- Carries the turning bell and the propeller of a small outrunner motor at 21,500 rpm.
- Heights from the arm's top face:
  - bearings with 6 mm bore at 2.6 to 6.6 and 9 to 13 mm; their inner rings are 8 mm across
  - bell hub, aluminium, bore 5.2 mm, from 15.2 to 19 mm
  - propeller on the hub: 7 mm thick, bore 5.02 mm
  - M5 lock nut on the propeller, 6.2 mm high
- At the lower end, an M3 × 4 screw and a 0.5 mm washer squeeze an O-ring (6 × 1 mm) against the lower inner ring, to preload both bearings.
- The bell must come out of the bearings by hand, but must stay on the shaft.
- Load: 25 N of lift, 0.3 N m between bell and propeller, and blade strikes.
- Outdoors, damp. 80,000 a year.

Bearing journals need a hard, true surface that doesn't rust, so I use stainless 420: turned soft, hardened, then ground.

The journal is 5.993 mm, a sliding fit. It lets the O-ring push the inner rings together and lets the bell be lifted out. A 7.6 mm collar from 13 to 15.2 mm rests on the upper inner ring, inside its 8 mm, so it can't touch the shield.

Above the collar a 5.23 mm seat is pressed into the 5.2 mm hub. The nut clamps propeller and hub down onto the collar, so drive torque passes from one to the other by friction and the shaft is spared it. The 5 mm top ends at 33.4 mm, 1.2 mm above the nut.

The lower end stops at 1.8 mm. With the washer drawn against it, the 1 mm O-ring has 0.8 mm left. The M3 thread there is 4.5 mm deep. A 2 mm hole runs 7 mm into the top.

The part in OpenSCAD (millimetres):

```openscad
// Motor shaft.

$fn = 96;

M3 = 3;
M3_PITCH = 0.5;
M5 = 5;
HUB_Z0 = 15.2;
SEAT_Z = 19;
TUBE_Z = 13;
BEARING_BORE = 6;
SHAFT_Z1 = 33.4;
SHAFT_BORE = 2;
SHAFT_BORE_DEPTH = 7;
SHAFT_Z0 = 1.8;
SHAFT_THREAD = 4.5;
SHAFT_DRILLED = 6.5;
SHAFT_COLLAR_D = 7.6;
JOURNAL_FIT = -0.007;  // g5: the O-ring slides the inner rings to their preload, and the bell lifts off by hand
SHAFT_SEAT_D = 5.2;
SHAFT_PRESS = 0.03;
eps = 0.01;

// The outside of the shaft, from its lower end up.
module shaft_profile() {
    journal = (BEARING_BORE + JOURNAL_FIT) / 2;
    seat = (SHAFT_SEAT_D + SHAFT_PRESS) / 2;
    polygon([
        [0, SHAFT_Z0],
        [journal - 0.3, SHAFT_Z0],
        [journal, SHAFT_Z0 + 0.3],
        [journal, TUBE_Z],
        [SHAFT_COLLAR_D / 2, TUBE_Z],
        [SHAFT_COLLAR_D / 2, HUB_Z0],
        [seat, HUB_Z0],
        [seat, SEAT_Z - 0.5],
        [M5 / 2, SEAT_Z - 0.1],
        [M5 / 2, SHAFT_Z1 - 0.6],
        [M5 / 2 - 0.6, SHAFT_Z1],
        [0, SHAFT_Z1]
    ]);
}

module shaft() {
    difference() {
        rotate_extrude() shaft_profile();
        translate([0, 0, SHAFT_Z1 - SHAFT_BORE_DEPTH])
            cylinder(d = SHAFT_BORE, h = SHAFT_BORE_DEPTH + eps);
        translate([0, 0, SHAFT_Z0 - eps]) {
            cylinder(d = M3, h = SHAFT_THREAD + eps);
            cylinder(d = M3 - M3_PITCH, h = SHAFT_DRILLED + eps);
        }
    }
}

shaft();
```
